- Axle of a free-running front wheel on a small robot car. It turns with the wheel, inside two ball bearings.
- Datum: inboard face of the inner bearing; distances run outboard.
- Bearings: 4 mm bore, at 0–4 and 10–14 mm, inner rings 5.6 mm across, with a sleeve between them.
- Wheel hub: from 14 to 24 mm, plain bore for its first 3.5 mm, then tapped M4. Screwed up, it must clamp both inner rings. High-strength threadlocker fixes it to the axle.
- Wheel web from 24 to 26.5 mm, then an M4 lock nut, 5 mm high, which goes on after the upright pin and drags with up to 0.9 N m.
- An upright pin, 4.8 mm across, crosses the axis 6 mm inboard of the datum. It is fitted later.
- Bumps of 40 N at 24 mm.
- The axle must be held still while the hub is screwed on.
- 3,000 a year.

Clamping the inner rings needs a head at one end and a thread at the other, so this is a small turned screw. I use free-cutting steel, zinc plated.

The shank is turned to 3.985 mm, so that it still slides through the 4 mm bores once plated. The head is 5.6 mm across, the size of the inner ring, and touches nothing that stands still. It is 2.5 mm thick, which leaves 1.1 mm to the upright pin. A 1 mm slot takes a screwdriver while the hub goes on; the pin isn't there yet. When the wheel's nut goes on, the pin bars the slot, and the nut's drag turns the axle the way that unscrews the hub. The hub's threadlocker has to hold the axle then, so it must have cured first.

Under the head the axle is 33 mm long and ends 1.5 mm beyond the nut. The M4 thread starts at 15.5 mm, clear of the bearings and inside the hub's plain bore.

At the outer bearing's middle a bump gives 40 x 12 / 6.2 mm³ = 77 MPa. At the thread's start it is 40 x 8.5 / 3.0 mm³, about 112 MPa, which the steel stands.

The model, in CadQuery:

```python
"""Stub axle. Its slotted head lies under z = 0."""

import cadquery as cq

BEARING_BORE = 4
BEARING_D = 9
BEARING_RING = 5.6
AXLE_D = BEARING_BORE - 0.015  # g6 once it is plated: it slides through the 684's bores
AXLE_L = 33
AXLE_HEAD = 2.5
AXLE_SLOT = 1

axle = (
    cq.Workplane("XY")
    .circle(AXLE_D / 2)
    .extrude(AXLE_L)
    .faces(">Z")
    .edges()
    .chamfer(0.5)
)
head = (
    cq.Workplane("XY", origin=(0, 0, -AXLE_HEAD))
    .circle(BEARING_RING / 2)
    .extrude(AXLE_HEAD)
)
slot = cq.Workplane("XY", origin=(0, 0, -AXLE_HEAD)).box(
    BEARING_D, AXLE_SLOT, AXLE_SLOT, centered=(True, True, False)
)

result = axle.union(head).cut(slot)
```
